This housing encloses a robot's two head drives and carries the shaft on which its camera pods tilt. Measured from the pan axis and the head's underside, it closes on a 177 × 112 mm base, from x −66 to 111, with a rim 6 mm up and four M4 screws on 163 × 98 mm. The tilt axis is at x −8, 79 mm up. Each side takes a bearing plate with a 52 mm spigot and a 70 mm flange, seated 52.5 mm from the centre plane by four M3 on a 61 mm circle. The drives fill 96 mm in width, and reach 130 mm up. A 70 × 88 mm circuit board on a 98 × 114 mm hatch goes in at the back, centred 68 mm up; six M3 hold the hatch, in two columns 87 mm apart with 40 mm from screw to screw. The pods weigh 3.4 kg and pull with 8 N m at the peak; they turn 70 mm from the centre plane. IP67, with every screw set in thread-locking sealant, which also shuts the M3 holes that run through the walls; 150 a year.

A deep closed box with two true bores would waste much metal if milled from solid. Sand casting in A356 needs only a pattern and a core box, which 150 a year can carry; rim, bores and back are then milled.

- Walls are cast 5 mm thick at front and back and 6.5 mm at the sides, with 1° draft; milling leaves 3.5 mm at the back. The sides are thicker because the plates' seats are cut into them, and about 4 mm must remain for the M3 threads.
- The seats are 71 mm spot faces round 52 mm bores, so the rough, drafted wall doesn't tilt the bearings. A 1 mm chamfer eases the plates' O-rings in.
- Posts fill the four inner corners. They take the base's M4 threads, 12 mm deep, and feed the casting.
- The back is milled flat and has a 76 × 94 mm opening, through which the board passes with 3 mm to spare all round.
- Its top is 146 mm above the head's underside, and its roof slopes down to the back.

The model, in CadQuery:

```python
"""Head housing."""

import math
import cadquery as cq

PAN_X, HEAD_Z = 98, 514
TILT_X, TILT_Z = 90, 593
HEAD_BOARD_Z = 68
HEAD_FRONT, HEAD_BACK, HEAD_HALF, HEAD_H, BASE_T = -66, 111, 56, 146, 5
HEAD_DRAFT = 1
HEAD_R, HEAD_SHOULDER, HEAD_TOP_HALF, HEAD_SLOPE = 5, 114, 51, (55, 130)
HEAD_WALL, HEAD_SIDE_WALL, HEAD_CORNER, HEAD_BOLT_IN = 5, 6.5, 11, 7
SEAL_GAP = 1
HOOD_Z = BASE_T + SEAL_GAP
SPOT_Y = 52.5
PLATE_D = 70
PLATE_BORE = 52
PLATE_BOLTS = 61
BACK_SKIM = 1.5
HEAD_OPENING = (76, 94, 6)
HEAD_HATCH = (98, 114, 5)


def cos(angle):
    return math.cos(math.radians(angle))


def sin(angle):
    return math.sin(math.radians(angle))


def tan(angle):
    return math.tan(math.radians(angle))


def blind_tapped(d, pitch, depth):
    """The cutter for a blind tapped hole, from the origin up along z."""
    core, drilled = d - pitch, depth + 3 * pitch
    return (
        cq.Workplane("XZ")
        .polyline([(0, 0), (d / 2, 0), (d / 2, depth), (core / 2, depth), (core / 2, drilled), (0, drilled + core / 2 / tan(70))])
        .close()
        .revolve(360, (0, 0), (0, 1))
        .val()
    )


HEAD_L, HEAD_MID = HEAD_BACK - HEAD_FRONT, (HEAD_BACK + HEAD_FRONT) / 2


def side_face(side):
    """The spot face for an end plate, in the head."""
    return cq.Workplane(cq.Plane((TILT_X - PAN_X, side * SPOT_Y, TILT_Z - HEAD_Z), (1, 0, 0), (0, side, 0)))


BACK_FACE = cq.Plane(
    (HEAD_BACK - BACK_SKIM - (HEAD_BOARD_Z - HOOD_Z) * tan(HEAD_DRAFT), 0, HEAD_BOARD_Z),
    (0, 1, 0),
    (cos(HEAD_DRAFT), 0, sin(HEAD_DRAFT)),
)
RING_LEAD_IN = 1  # eases the end plates' O-rings into their bores


def draft_at(z):
    return (z - HOOD_Z) * tan(HEAD_DRAFT)


def hood_section(z, half_width):
    return (
        cq.Sketch()
        .rect(HEAD_L - 2 * draft_at(z), 2 * half_width)
        .vertices()
        .fillet(HEAD_R)
        .moved(cq.Location((HEAD_MID, 0, z)))
    )


def room_section(z):
    """The room's outline at a height: a rectangle with its corners cut at 45 degrees, then rounded."""
    inward = draft_at(z)
    x = HEAD_L / 2 - HEAD_WALL - inward
    y = HEAD_HALF - HEAD_SIDE_WALL - inward
    c = HEAD_CORNER - inward * (2 - math.sqrt(2))
    corners = [(-x, c - y), (c - x, -y), (x - c, -y), (x, c - y), (x, y - c), (x - c, y), (c - x, y), (-x, y - c)]
    return (
        cq.Sketch()
        .polygon(corners + corners[:1])
        .vertices()
        .fillet(6)
        .moved(cq.Location((HEAD_MID, 0, z)))
    )


def under_top(inward):
    """All that lies under the flat and sloping top, or under its parallel further in."""
    back = HEAD_BACK + 4
    slope = math.atan2(HEAD_H - HEAD_SLOPE[1], back - HEAD_SLOPE[0])
    side_view = [
        (HEAD_FRONT - 10, -50),
        (back, -50),
        (back, HEAD_SLOPE[1] - inward / math.cos(slope)),
        (HEAD_SLOPE[0] - inward * math.tan(slope / 2), HEAD_H - inward),
        (HEAD_FRONT - 10, HEAD_H - inward),
    ]
    return (
        cq.Workplane("XZ")
        .polyline(side_view)
        .close()
        .extrude(HEAD_HALF + 5, both=True)
        .faces(">Z")
        .edges(">X")
        .fillet(70 - inward)
    )


def hood_room(below=1):
    return (
        cq.Workplane()
        .placeSketch(room_section(HOOD_Z - below), room_section(HEAD_H))
        .loft(ruled=True)
        .intersect(under_top(HEAD_WALL))
        .edges()
        .filter(lambda e: e.BoundingBox().zmin > HEAD_SHOULDER)
        .fillet(3)
    )


def hood_body():
    return (
        cq.Workplane()
        .placeSketch(
            hood_section(HOOD_Z, HEAD_HALF),
            hood_section(HEAD_SHOULDER, HEAD_HALF - draft_at(HEAD_SHOULDER)),
            hood_section(HEAD_H + 1, HEAD_TOP_HALF),
        )
        .loft(ruled=True)
        .intersect(under_top(0))
        .edges()
        .filter(lambda e: e.BoundingBox().zmin > HEAD_SHOULDER + 5)
        .fillet(3)
    )


def make_head_housing():
    hood = hood_body().cut(hood_room())

    # end plates: spot face, bore with its lead-in, M3 screws
    for side in (-1, 1):
        hood = hood.copyWorkplane(side_face(side)).circle((PLATE_D + 1) / 2).cutBlind(5)
        hood = hood.copyWorkplane(side_face(side)).cskHole(PLATE_BORE, PLATE_BORE + 2 * RING_LEAD_IN, 90, depth=10)
        hood = hood.copyWorkplane(side_face(side)).polarArray(PLATE_BOLTS / 2, 45, 360, 4).hole(3, HEAD_SIDE_WALL)

    # back: skimmed flat, opening, M3 hatch screws
    hood = hood.copyWorkplane(cq.Workplane(BACK_FACE)).rect(3 * HEAD_HALF, 2 * HEAD_H).cutBlind(2 * BACK_SKIM)
    length, width, r = HEAD_OPENING
    opening = cq.Sketch().rect(length, width).vertices().fillet(r)
    hood = hood.copyWorkplane(cq.Workplane(BACK_FACE)).placeSketch(opening).cutBlind(-HEAD_WALL - 3)
    hood = (
        hood.copyWorkplane(cq.Workplane(BACK_FACE))
        .rarray((HEAD_OPENING[0] + HEAD_HATCH[0]) / 2, 40, 2, 3)
        .hole(3, 11)
    )

    # M4 screws from below
    screw_hole = blind_tapped(4, 0.7, 12)
    screws = (
        cq.Workplane("XY", origin=(HEAD_MID, 0, HOOD_Z))
        .rarray(HEAD_L - 2 * HEAD_BOLT_IN, 2 * HEAD_HALF - 2 * HEAD_BOLT_IN, 2, 2)
        .eachpoint(lambda loc: screw_hole.moved(loc))
    )
    return hood.cut(screws)


result = make_head_housing()
```
